Dust must not enter an encoder's room through the window where its plug goes in. The window is 6 × 18 mm, in an aluminium cap 1.5 mm thick. Centred under it stands a plastic socket, 4.5 × 15.9 mm, whose top ends 1.4 mm below the cap's inner face; it is soldered to a board 7.4 mm below that face. On one long side an optical read head begins 4.5 mm from the socket's centre. The cap is fitted last, straight down over the socket, and may come off for service. Each robot has fourteen such windows, which makes 4,200 a year.

The gap has to close by itself as the cap goes on, and nothing may press hard on the board. A soft ring stuck inside the cap does that. I cut it from self-adhesive closed-cell foam, which keeps dust out and costs little at 4,200 a year.

The hole is 3.5 × 14.9 mm, so the foam grips the socket by 0.5 mm a side. A hole of exactly the socket's size wouldn't squeeze it and wouldn't surely keep dust out: the cap can shift 0.2 mm on its screws and the board 0.1 mm, which would open a gap of up to 0.3 mm on one side. The grip is larger than that, so the foam stays on the socket all round. Above the socket's top the foam stands 0.5 mm over its edge, in the plug's way. It's soft enough to give, but a plug must be tried in a first sample, since foam caught under it could keep it from seating. At 3 mm thick, the ring reaches 1.6 mm down past the socket's top, where it then seals on its sides, and it stays 4.4 mm clear of the board.

Outside it measures 8.5 × 22 mm, with 1 mm corners. That gives 2 mm of glued edge at the window's ends and 1.25 mm along its sides. It can't be much wider: the read head is only 0.25 mm away. Each long side is 2.5 mm of foam, and there are 2.25 mm between the socket and the head, so once the socket is in the hole, the foam touches the head too. Squeezed by a tenth, it presses only lightly.

The model, in build123d:

```python
"""Socket seal. Self-adhesive foam under the cap's window, snug round the board's socket."""

from build123d import *

BOARD_SOCKET, SOCKET_SEAL_W, SOCKET_SEAL_T = (4.5, 15.9), 2, 3  # JST B7B-PH, and the foam round it
SOCKET_SEAL_GRIP = 0.5  # a side, taken off the hole; more than the cap and the board can shift
WINDOWS = {"encoder": (6, 18, 2.1), "brake": (9, 12, 3.3), "motor": (21, 12, 3.3)}

with BuildPart() as seal:
    with BuildSketch():
        RectangleRounded(BOARD_SOCKET[0] + 2 * SOCKET_SEAL_W, WINDOWS["encoder"][1] + 2 * SOCKET_SEAL_W, 1)
        Rectangle(*(size - 2 * SOCKET_SEAL_GRIP for size in BOARD_SOCKET), mode=Mode.SUBTRACT)
    extrude(amount=SOCKET_SEAL_T)

result = seal.part
```
